A small gear motor has to sit square on the inside of a toy's 3 mm plywood wall, with its 9 mm output passing through and standing 4 mm proud outside. The gearbox is 22.2 mm wide, and the long edges of its face are rounded to a 1 mm radius; measured down from the output, its face has a locating stud, 4 mm across and 2 mm high, at 11 mm, and two 3 mm through holes at 20 mm, 17.5 mm apart, for M2.5 screws that clamp wall, mount and gearbox together. The motor weighs 28 g and stalls at 40 mN m. Families fit the mount themselves, indoors, so it should not matter which end is up. 20,000 a year.

Of the output's 9 mm, 3 lie in the wall and 4 must stand outside, which leaves 2 mm for a web between wall and gearbox. A channel gives that web and two flanges to square the case. At this volume it is moulded in ABS, in a bright colour, with half a degree of draft on the flanges.

The flanges are 1.4 mm thick and reach 4 mm along the gearbox, with 0.1 mm of play at each side and a small lead-in. The channel is 17 mm long. A 0.7 mm fillet at the foot of each flange clears the gearbox's rounded edge.

The stud would hold the case off its seat, so it lies in a 5 mm hole with 0.5 mm of room all round and ends flush with the web. Holes for the stud 4 mm to either side of the centre, and 2.7 mm screw holes 5 mm to either side, let the bracket go in either way up. A middle row of four more 2.7 mm holes completes the pattern.

The model, in FreeCAD:

```python
"""Motor bracket. A perforated channel between wall and gearbox; its flanges square the motor.

The origin is the middle of the web's face on the wall, 15 mm below the output's axis; +Z points to the gearbox, and Y runs up and down.
"""

import math

import FreeCAD as App
import Part
from FreeCAD import Vector

PLAY = 0.1
BOLT_CLEAR = 2.7
LEAD_IN = 0.3
DRAFT = 1
GAP = 0.5                       # room all round the stud
CASE_W = 22.2
MOUNT_PITCH, MOUNT_DOWN = 17.5, 20
LOCATOR_D = 4
LOCATOR_DOWN = 11
BRACKET_L, BRACKET_H, BRACKET_WEB, BRACKET_WALL, BRACKET_ROW = 17, 6, 2, 1.4, 5

inner = CASE_W / 2 + PLAY
outer = inner + BRACKET_WALL
slope = math.tan(math.radians(DRAFT / 2))
inner_top = inner + (BRACKET_H - BRACKET_WEB) * slope
outer_top = outer - BRACKET_H * slope

# channel, overlong in Y
section = [
    (-outer, 0), (outer, 0), (outer_top, BRACKET_H), (inner_top, BRACKET_H),
    (inner, BRACKET_WEB), (-inner, BRACKET_WEB), (-inner_top, BRACKET_H), (-outer_top, BRACKET_H),
]
points = [Vector(x, -BRACKET_L, z) for x, z in section]
part = Part.Face(Part.makePolygon(points + points[:1])).extrude(Vector(0, 2 * BRACKET_L, 0))

# lead-in on the outer top edge at +X
lengthwise = [e for e in part.Edges if e.BoundBox.YLength > BRACKET_L]
part = part.makeChamfer(LEAD_IN, [
    e for e in lengthwise
    if abs(e.CenterOfMass.z - BRACKET_H) < 0.01 and abs(e.CenterOfMass.x - outer_top) < 0.01
])

# inside corners between web and flanges
lengthwise = [e for e in part.Edges if e.BoundBox.YLength > BRACKET_L]
part = part.makeFillet(BRACKET_WALL / 2, [
    e for e in lengthwise
    if abs(e.CenterOfMass.z - BRACKET_WEB) < 0.01 and abs(abs(e.CenterOfMass.x) - inner) < 0.01
])

# drafted ends
end = BRACKET_L / 2
end_top = end - BRACKET_H * slope
points = [
    Vector(-2 * outer, y, z)
    for y, z in [(-end, 0), (end, 0), (end_top, BRACKET_H), (-end_top, BRACKET_H)]
]
part = part.common(Part.Face(Part.makePolygon(points + points[:1])).extrude(Vector(4 * outer, 0, 0)))

holes = []
for x in (-MOUNT_PITCH / 2, MOUNT_PITCH / 2):
    for y in (-BRACKET_ROW, 0, BRACKET_ROW):
        holes.append(Part.makeCylinder(BOLT_CLEAR / 2, BRACKET_H, Vector(x, y, -1)))
for x in (-MOUNT_PITCH / 4, MOUNT_PITCH / 4):
    holes.append(Part.makeCylinder(BOLT_CLEAR / 2, BRACKET_H, Vector(x, 0, -1)))
stud = MOUNT_DOWN - BRACKET_ROW - LOCATOR_DOWN
for y in (-stud, stud):     # room for the gearbox's stud, either way up
    holes.append(Part.makeCylinder(LOCATOR_D / 2 + GAP, BRACKET_H, Vector(0, y, -1)))

result = part.cut(holes).removeSplitter()
Part.show(result)
```
